A robot's forearm links its roll axis (x, forward) to its wrist axis (y). Datum: their crossing.

- Roll reducer: output face at x = -185, 64 mm rim, sixteen M3 threads on 54; fixed body 80 mm across; its collar ends at x = -214.
- Wrist reducer: 74 mm across, eight M3 screws on 64, shoulder at y = -38.
- Wrist bearing: 65 mm outside, from y = 44 to 51.
- Wrist: 60 mm wide at the axis, 80 at its nose. It bends 120° each way, 5° more against a stop; the tool flange's rim, 90 ahead and 35 off the axis, must pass.
- Two motors, 40 mm square, across the arm at x = -112, z = ±20.5, faces at y = ±44, adjustable along x for their belts.
- Four leads and an air tube, each 4 mm, arrive along the roll axis.
- The tube that guards them has a flange of 44 mm, 2 mm thick, let into the root at x = -185.
- Roll stop: an 8 mm pin, pressed in 52 mm below the roll axis, stands 7.5 mm out of the root into a groove of the collar.
- Wrist stop: four bumpers on M4 studs in the fork's back wall, at y = ±15, z = ±37, over a plate on four M3 screws at y = ±25, z = ±35.
- Covers: four M3 screws a side, at x = -109, z = ±45.5 and x = -14, z = ±43.5.
- The air tube leaves by an elbow in a 9.2 mm hole in the top, at x = -149, y = 15. A block on two M3 screws, at x = -40 and -53, y = -48, leads it on.
- Zero position: a 4 mm gauge pin passes through the cheek at y = 52 into the wrist, at x = 37, z = 0, and a 4 mm key lies in matched notches in the rims of root and collar, at y = 62.

Bending reaches 80 N m. Covers hide both sides. Classroom use, 200 a year.

This is a hollow box with a fork, which at 200 a year means a sand casting in A356 round one core, with 7 mm walls.

The motors need a bay open to both sides, 58 x 83 mm. Bending then runs in the strips above and below it, about 95 mm apart: 80 N m gives 0.84 kN in each, about 1 MPa. The open bay also lets the shear bend them: 80 N m at the elbow, 0.3 m back, means up to 270 N at the wrist, and half of that on half the bay's length, 29 mm, is 3.9 N m in each strip. On about 860 mm³ that adds 4.5 MPa. The sum, about 5.5 MPa, is still little for A356. Ledges at y = ±44 are tapped for the motors' sliding plates. Plain ledges that run on to x = -77, 1 mm short of the fork's gap, would leave only 2 mm of metal, not 7, between each cheek and the back wall over most of its height. Each side carries one plate, above or below the middle, so the ledge's other half stops at the bay, x = -89, and the cheek stays solid there. The plate's own half stops at x = -83, but for a nose 22 mm high round the plate's front screw, at z = ±20.5. The 2 mm remain only at that nose, and at least 7 mm join the cheek to the wall elsewhere.

The root is a cup of 83 mm, clear of the reducer's body, and ends 1 mm from the collar. Its floor takes the sixteen screws from inside, reached through a 70 mm window in the fork's back wall, and has a 40 mm hole for the leads.

That back wall stands at x = -76. At 125° the flange's rim would reach x = -80, so beyond z = ±45 the wall slopes back at 35°. Bosses inside the fork come in to y = ±32, 2 mm from the wrist, and back up the reducer and bearing seats.

The part in CadQuery (millimetres):

```python
"""Forearm. J3 is the elbow axis, J4 the roll axis and J5 the wrist axis; the origin is where J4 and J5 cross."""

import math
import cadquery as cq

FOREARM = 300  # J3 to the wrist centre, along J4
DRAFT = math.tan(math.radians(1.2))
STOCK = 2.5  # on cast faces that are machined
CAST_R = 3  # inside corners of castings
PRINT = 25  # length of a core print
LEAD = 0.5  # lead-in chamfer
SLIP = 0.03  # what a pilot is smaller than its seat, and a pair of round dowels than the holes that slip over them
TIGHT = 0.02  # what a press fit's hole is under size
FLOAT = 1  # free seat between a support bearing and the shoulder that keeps it on its journal: its outer ring slides, and the crossed rollers across the joint locate the link
PITCH = {3: 0.5, 4: 0.7}
CLEAR = {3: 3.4, 4: 4.5}
WRIST_ZERO_PIN = 4
KEY_W, KEY_DEPTH, KEY_L, KEY_CORNER = 4, 3.5, 5, 1.5


def at_x(x):
    return cq.Plane((x, 0, 0), (0, 1, 0), (1, 0, 0))


def at_y(y):
    """A side view at y. It faces the near side."""
    return cq.Plane((0, y, 0), (1, 0, 0), (0, -1, 0))


def polar(r, angle):
    return r * math.cos(math.radians(angle)), r * math.sin(math.radians(angle))


def ring(count, pcd, first=None):
    return [polar(pcd / 2, (180 / count if first is None else first) + 360 * k / count) for k in range(count)]


def four(u, v):
    return [(a * u, b * v) for a, b in ((1, 1), (-1, 1), (-1, -1), (1, -1))]


def oblong(u0, u1, v0, v1, r):
    return [(u1 - r, v0 + r, r), (u1 - r, v1 - r, r), (u0 + r, v1 - r, r), (u0 + r, v0 + r, r)]


def normal(a, b):
    """Angle of the outward normal on the tangent from circle a to circle b."""
    return math.degrees(math.atan2(b[1] - a[1], b[0] - a[0]) - math.acos(max(-1, min(1, round((a[2] - b[2]) / math.dist(a[:2], b[:2]), 12)))))


def rim(circle, angle, inset=0):
    du, dv = polar(circle[2] - inset, angle)
    return circle[0] + du, circle[1] + dv


def blend(a, b, r):
    """The circle of radius r (negative: a hollow) that carries an outline on from circle a to circle b."""
    p, q, span = abs(r - a[2]), abs(r - b[2]), math.dist(a[:2], b[:2])
    turn = math.degrees(math.atan2(b[1] - a[1], b[0] - a[0]) + math.copysign(math.acos((p * p + span * span - q * q) / (2 * p * span)), r))
    return (*rim((*a[:2], p), turn), r)


def corners(points):
    """Circles for an anticlockwise polygon whose corners are (u, v) or (u, v, radius)."""
    circles = []
    for before, (u, v, *r), after in zip(points[-1:] + points[:-1], points, points[1:] + points[:1]):
        a, b = normal((*before[:2], 0), (u, v, 0)), normal((u, v, 0), (*after[:2], 0))
        turn = (b - a + 180) % 360 - 180
        radius = math.copysign(r[0], turn) if r else 0
        circles.append((*rim((u, v, -radius / math.cos(math.radians(turn / 2))), a + turn / 2), radius))
    return circles


def wrap(circles, inset=0):
    """For each circle of an outline: where the outline meets it, the middle of its arc, and where it leaves."""
    spans = []
    for before, circle, after in zip(circles[-1:] + circles[:-1], circles, circles[1:] + circles[:1]):
        a, b = normal(before, circle), normal(circle, after)
        turn = (b - a) % 360 if circle[2] >= 0 else -((a - b) % 360)
        spans.append([rim(circle, a + turn * t, inset) for t in (0, 0.5, 1)])
    return spans


def outline(circles, plane="XY", inset=0):
    """The closed wire of a band laid anticlockwise round circles (u, v, r); a negative r is a hollow."""
    spans = wrap(circles, inset)
    band = cq.Workplane(plane).moveTo(*spans[0][0])
    for (start, middle, end), after in zip(spans, spans[1:] + spans[:1]):
        if math.dist(start, middle) > 1e-4:
            band = band.threePointArc(middle, end)
        if math.dist(end, after[0]) > 1e-3:
            band = band.lineTo(*after[0])
    return band.close()


def spin(profile, plane):
    """Revolves an anticlockwise half section of (radius, height) corners about the plane's normal."""
    section = cq.Plane(plane.origin, plane.xDir, plane.yDir * -1)
    return outline(corners(profile), section).revolve(360, (0, 0), (0, 1))


def drafted(circles, half, inset=0, slope=DRAFT):
    """A body from -half to half along y that shrinks away from the parting at y = 0."""
    wires = [outline(circles, at_y(y), inset + slope * abs(y)).val() for y in (-half, 0, half)]
    return cq.Workplane(obj=cq.Solid.makeLoft(wires, True))


def flank(circles, index, along, y):
    """The plane on a drafted flank, so far along the straight that follows circle index."""
    angle = normal(circles[index], circles[(index + 1) % len(circles)])
    (x, z), (nx, nz) = rim(circles[index], angle, DRAFT * abs(y)), polar(1, angle)
    return cq.Plane((x - nz * along, y, z + nx * along), (-nz, 0, nx), (nx, math.copysign(DRAFT, y), nz))


def sink(part, *patterns):
    """Cuts patterns of holes into the part.

    Each is (plane, points, kind, d, depth, way). kind: drill, flat (bottom), ream, bore (a seat with lead-in), tap (blind) or tap through. way -1 enters from behind the plane.
    """
    for plane, points, kind, d, depth, way in patterns:
        r, floor, mouth = d / 2, [(0, depth)], [(d / 2, 0)]
        if kind == "tap":
            core, drilled = r - PITCH[d] / 2, depth + 3 * PITCH[d]
            floor = [(0, drilled), (core, drilled), (core, depth)]
        if kind == "bore":
            mouth = [(r, LEAD), (r + LEAD, 0)]
        section = [(u, -way * v) for u, v in [*floor, (r, depth), *mouth, (0, 0)]]
        cutter = cq.Workplane("XZ").polyline(section).close().revolve(360, (0, 0), (0, 1)).val()
        part = part.cut(cq.Workplane(plane).pushPoints(points).eachpoint(lambda loc: cutter.moved(loc), True))
    return part


CENTRE = [(0, 0)]

UNIT_4_OUT_D, UNIT_4_L = 64, 31
UNIT_4_OUT_BOLTS = (16, 54)  # count and circle
UNIT_5_OD, UNIT_5_RACE_L = 74, 19
UNIT_5_BOLTS = (8, 64)  # count and circle of the outer race
BULKHEAD_HOLE = 9.2
B6810 = (50, 65, 7)
WRIST_PAD = (12, 10, 4, 6)
COLLAR_D = 125
ELBOW_FRONT = 54
J4_PLATE_T = 6
COLLAR_L = 26
COLLAR_SEAT = 24
COLLAR_X = ELBOW_FRONT + J4_PLATE_T
J4_DRIVE_X = COLLAR_X + COLLAR_SEAT
TUBE_FLANGE = 44
TUBE_FLANGE_T = 2
J4_STOP_R, J4_PIN, J4_GROOVE = 52, (8, 22), (9, 7)  # a pin in the forearm runs in a groove of the collar


def capsule(nose, x, z, corner, bow):
    """Side view with a round nose on the wrist axis and a bowed rear end."""
    upper, lower = (x, z, corner), (x, -z, corner)
    return [(0, 0, nose), upper, blend(upper, lower, bow), lower]


FORE = capsule(49.5, -161, 44.5, 9, 125)
FORE_HALF, FORE_WALL, FORE_ROOM = 52, 7, 37
ROOT_X = COLLAR_X + COLLAR_L + 1 - FOREARM
J4_FACE_X = J4_DRIVE_X + UNIT_4_L - FOREARM
ROOT = [(62, ROOT_X + 11, 20), (57, ROOT_X + 23, 30), (52, -156)]  # (radius, x) from the skirt to the neck
NECK_X, NECK_HALF = -191, 46
CUP_D, ROOT_T, ROOT_HOLE, PILOT_L = 83, 8, 40, 4
FORK_X, FORK_HALF, FORK_BOSS_R, FORK_BOSS_Y, FORK_WINDOW = -76, 44, 42, 32, 70
FORK_BEVEL_Z, FORK_BEVEL_ANGLE = 45, 35  # beyond this height, up and down, the fork's back wall falls back, so the tool flange passes while the bumpers of J5 yield
PULLEY_Z = 24
BELT_PITCH = 3
BELT_L = 300
MOTOR_Y, MOTOR_Z = 44, 20.5
MOTOR_X = -math.sqrt(((BELT_L - PULLEY_Z * BELT_PITCH) / 2) ** 2 - MOTOR_Z ** 2)
SLIDE_ENDS = (-39, 27.5)
BAY = oblong(-147, -89, -41.5, 41.5, 6)
LEDGES = {side: corners([(x, -side * z, r) for x, z, r in (
    (-160, -41.5, 11), (-100, -41.5, 0), (-100, 0, 0), (-83, 0, 5), (-83, MOTOR_Z - 11, 0), (-77, MOTOR_Z - 11, 5),
    (-77, MOTOR_Z + 11, 5), (-83, MOTOR_Z + 11, 0), (-83, 41.5, 5), (-160, 41.5, 11))][::-side]) for side in (-1, 1)}  # ahead of the bay only under the motor's plate, with a nose round its front screw: the rest of the cheek stays joined to the fork's back wall
LID_RIM = (44, -155, 39.5, 8, 110)
LID = capsule(*LID_RIM)
LID_REAR, GATE_W, GATE_L = LID[2][0] - LID[2][2], 10, 2.5  # the cover is gated under its rim at the rear
GATE_RELIEF, GATE_RELIEF_DEPTH = [(LID_REAR + GATE_L / 2, s * GATE_W / 2, 2) for s in (1, -1)], 0.8  # in the forearm, under the gate's vestige
LID_POINTS = [(x, s * z) for x, z in ((-109, 45.5), (-14, 43.5)) for s in (1, -1)]
CLIP_SCREWS = 13
J5_DRIVE_Y = -57
CLIP = flank(FORE, 0, 48, 4 - FORE_HALF)
AIR_OUTLET = flank(FORE, 0, 150, 15)
ROOT_CUP = (at_x(ROOT_X), CENTRE, "flat", CUP_D, J4_FACE_X - PILOT_L - ROOT_X, -1)
ROOT_PILOT = (at_x(J4_FACE_X - PILOT_L), CENTRE, "bore", UNIT_4_OUT_D, PILOT_L, -1)
ROOT_TUBE = (at_x(J4_FACE_X), CENTRE, "bore", TUBE_FLANGE, TUBE_FLANGE_T, -1)
ROOT_PASSAGE = (at_x(J4_FACE_X), CENTRE, "flat", ROOT_HOLE, ROOT_T + STOCK + 1, -1)
ROOT_BOLTS = (at_x(J4_FACE_X), ring(*UNIT_4_OUT_BOLTS), "drill", CLEAR[3], ROOT_T + STOCK, -1)
ROOT_FACE = (at_x(J4_FACE_X + ROOT_T + 4), CENTRE, "flat", 64, 4, 1)
J5_POCKET = (at_y(-FORE_HALF), CENTRE, "bore", UNIT_5_OD, FORE_HALF + J5_DRIVE_Y + UNIT_5_RACE_L, 1)
J5_TAPS = (at_y(J5_DRIVE_Y + UNIT_5_RACE_L), ring(*UNIT_5_BOLTS), "tap through", 3, -J5_DRIVE_Y - UNIT_5_RACE_L - FORK_BOSS_Y, 1)
J5_BEARING = (at_y(FORE_HALF), CENTRE, "bore", B6810[1] + SLIP, B6810[2] + 1 + FLOAT, -1)
FORK_BORE_D = {-1: 56, 1: 61}
FORK_BORES = [(at_y(side * FORE_HALF), CENTRE, "flat", d, FORE_HALF - FORK_BOSS_Y + 1, -side) for side, d in FORK_BORE_D.items()]
ROOT_PIN = (at_x(ROOT_X), [polar(J4_STOP_R, 270)], "ream", J4_PIN[0] - TIGHT, J4_PIN[1] - J4_GROOVE[1] - 0.5, -1)
FORK_ZERO = (at_y(FORE_HALF), [(37, 0)], "ream", WRIST_ZERO_PIN, FORE_HALF - FORK_BOSS_Y + 0.5, -1)
LID_TAPS = [(at_y(side * FORE_HALF), LID_POINTS, "tap", 3, 5.5, -side) for side in (1, -1)]
SLIDE_TAPS = [(at_y(side * MOTOR_Y), [(MOTOR_X + x, -side * MOTOR_Z) for x in SLIDE_ENDS], "tap through", 4, MOTOR_Y - FORE_ROOM, -side) for side in (1, -1)]
FORK_TAPS = (at_x(FORK_X), four(25, 35), "tap through", 3, FORE_WALL, 1)
FORK_PADS = (at_x(FORK_X), four(15, 37), "tap through", WRIST_PAD[2], FORE_WALL, 1)  # for the bumpers of J5
CLIP_TAPS = (CLIP, ring(2, CLIP_SCREWS, 0), "tap", 3, 6, 1)
AIR_HOLE = (AIR_OUTLET, CENTRE, "drill", BULKHEAD_HOLE, FORE_WALL + 0.5, 1)


def forearm_skin():
    root = spin([(0, ROOT_X), (ROOT[0][0], ROOT_X), *ROOT, (0, ROOT[-1][1])], at_x(0))
    flat = outline(corners([(NECK_X + 2, NECK_HALF, 3), (FORK_X, NECK_HALF), (FORK_X, COLLAR_D / 2), (NECK_X - 2, COLLAR_D / 2)])).extrude(COLLAR_D / 2, both=True)
    body = drafted(FORE, FORE_HALF + STOCK).faces("<Y or >Y").edges().fillet(4)
    return root.cut(flat).cut(flat.mirror("XZ")).union(body)


def forearm_room():
    end, wall_x, floor_x = FORE_HALF + PRINT, FORK_X - FORE_WALL, J4_FACE_X + ROOT_T + STOCK

    back = FORK_X - (75 - FORK_BEVEL_Z) * math.tan(math.radians(FORK_BEVEL_ANGLE))
    gap = corners([(75, -75, 4), (75, 75, 4), (back, 75, 4), (FORK_X, FORK_BEVEL_Z, CAST_R), (FORK_X, -FORK_BEVEL_Z, CAST_R), (back, -75, 4)])
    boss = spin([(0, FORK_BOSS_Y), (FORK_BOSS_R - 0.5, FORK_BOSS_Y, 2), (FORK_BOSS_R, FORK_HALF + 1), (0, FORK_HALF + 1)], at_y(0))
    fork = (
        outline(gap, at_y(FORK_HALF))
        .extrude(2 * FORK_HALF)
        .faces("<Y or >Y")
        .edges()
        .fillet(3)
        .cut(boss)
        .cut(boss.mirror("XZ"))
    )

    cup, passage = CUP_D / 2 - STOCK, ROOT_HOLE / 2 - STOCK
    root = spin([(0, ROOT_X - PRINT), (cup, ROOT_X - PRINT), (cup, J4_FACE_X - PILOT_L - STOCK, 3), (passage, J4_FACE_X - PILOT_L - STOCK), (passage, floor_x), (FORE_ROOM - 1, floor_x, 2), (FORE_ROOM - 1, -160), (0, -160)], at_x(0))
    return (
        drafted(FORE, FORE_ROOM, inset=FORE_WALL)
        .cut(cq.Workplane(at_x(wall_x)).rect(200, 200).extrude(200))
        .union(drafted(BAY, end, inset=STOCK - 1, slope=DRAFT / 2))
        .union(root)
        .union(cq.Workplane(at_x(wall_x - 1)).circle(FORK_WINDOW / 2).extrude(FORE_WALL + 2))
        .union(fork)
        .union(cq.Workplane("XZ").circle(FORK_BORE_D[-1] / 2 - STOCK).extrude(end, both=True))
    )


def make_forearm():
    part = forearm_skin().cut(forearm_room())
    for side in (1, -1):
        part = (
            part.cut(outline(FORE, at_y(side * FORE_HALF), -1).extrude(-side * 2 * STOCK))
            .cut(outline(LEDGES[side], at_y(side * MOTOR_Y)).extrude(-side * 10))
            .cut(outline(GATE_RELIEF, at_y(side * FORE_HALF)).extrude(side * GATE_RELIEF_DEPTH))
        )
    part = part.cut(outline(BAY, at_y(0)).extrude(FORE_HALF + 1, both=True))
    part = sink(part, ROOT_CUP, ROOT_PILOT, ROOT_TUBE, ROOT_PASSAGE, ROOT_BOLTS, ROOT_FACE, J5_POCKET, J5_TAPS, J5_BEARING, *FORK_BORES, *LID_TAPS, *SLIDE_TAPS, FORK_TAPS, FORK_PADS, ROOT_PIN, FORK_ZERO, CLIP_TAPS, AIR_HOLE)
    # mastering notch in the rim of the root
    r = ROOT[0][0]
    notch = oblong(r - KEY_DEPTH, r + KEY_DEPTH, -KEY_W / 2, KEY_W / 2, KEY_CORNER)
    return part.cut(outline(notch, at_x(ROOT_X)).extrude(KEY_L))


result = make_forearm()
```
